In a standing wheelchair, a link made of two side members lifts the seat. This cross-member joins them and takes the lift actuator's push.

- The side members' inner faces are 339 mm apart; the members are 30 mm deep.
- The actuator's lug is welded under its middle and brings up to 6,000 N. Seated, the push is 51 degrees from the link's long direction; fully raised, it is almost along it.
- Two gas springs push up with 600 N each, through plates welded to its front face about 80 mm either side of the middle.
- With the seat down, an inductive sensor 18 mm in diameter looks up at its underside, 100 mm from the middle.
- It may not stand above or below the side members, because finger clearance is measured from them.
- One per chair, 250 a year, welded and painted with the link.

Seated is the worst case, because the push then has a large part across the link: 4,670 N across and 3,770 N along. Taken as a beam on simple supports 339 mm apart, that gives 396 and 319 N m, and the gas springs add 54 to the first. The side members limit the depth to 30 mm, so I get the strength from width: box tube 50 × 25 × 2.5, laid flat. The stresses are 450 / 2.81 = 160 MPa and 319 / 4.34 = 73 MPa, about 235 in a corner once its rounding is allowed for. S235 would be at yield, so the tube is S355.

The flat underside is also a good steel target for the sensor. I saw the tube square to 339 mm and drill one 4 mm vent in the underside, 120 mm from the middle, where the sensor doesn't look. The vent lets hot air out while the ends are welded shut.

The model, in build123d:

```python
"""Push tube. It runs along z, with its middle at z = 0; its underside faces -y and its front -x."""

from build123d import *

CORNER = 3
SLIM_W = 20
VENT = 4
SHOULDER = 12
SHIM = 1
PLAY = 0.25
OUTER_X = 200  # inner face of the base's pivot plates and of the hip brackets
INNER_X = OUTER_X - SHOULDER  # outer face of the legrest's plates
LINK_X = INNER_X + SHIM + 2 * PLAY  # outer face of the link's side members, which are SLIM_W wide
PUSH_TUBE_W, PUSH_TUBE_H, PUSH_WALL = 50, 25, 2.5
UP = (Align.CENTER, Align.CENTER, Align.MIN)
Y = Vector(0, 1, 0)
Z = Vector(0, 0, 1)


def drill(at, along, d, depth):
    """A hole in the part that is being built."""
    with Locations(Plane(at, z_dir=along)):
        Cylinder(d / 2, depth, align=UP, mode=Mode.SUBTRACT)


w = PUSH_TUBE_W
h = PUSH_TUBE_H
start = SLIM_W - LINK_X
end = LINK_X - SLIM_W
holes = [(120, -Y, VENT, False)]
copes = ()
wall = PUSH_WALL
corner = CORNER

with BuildPart() as part:
    with BuildSketch(Plane.XY.offset(start)):
        RectangleRounded(w, h, corner)
        RectangleRounded(w - 2 * wall, h - 2 * wall, corner - wall, mode=Mode.SUBTRACT)
    extrude(amount=end - start)
    for z, face, d, through in holes:
        size = w if face.X else h
        drill(face * size / 2 + Z * z, -face, d, size if through else wall + 1)
    for z, d in copes:
        drill((0, h / 2, z), -Y, d, h)

result = part.part
```
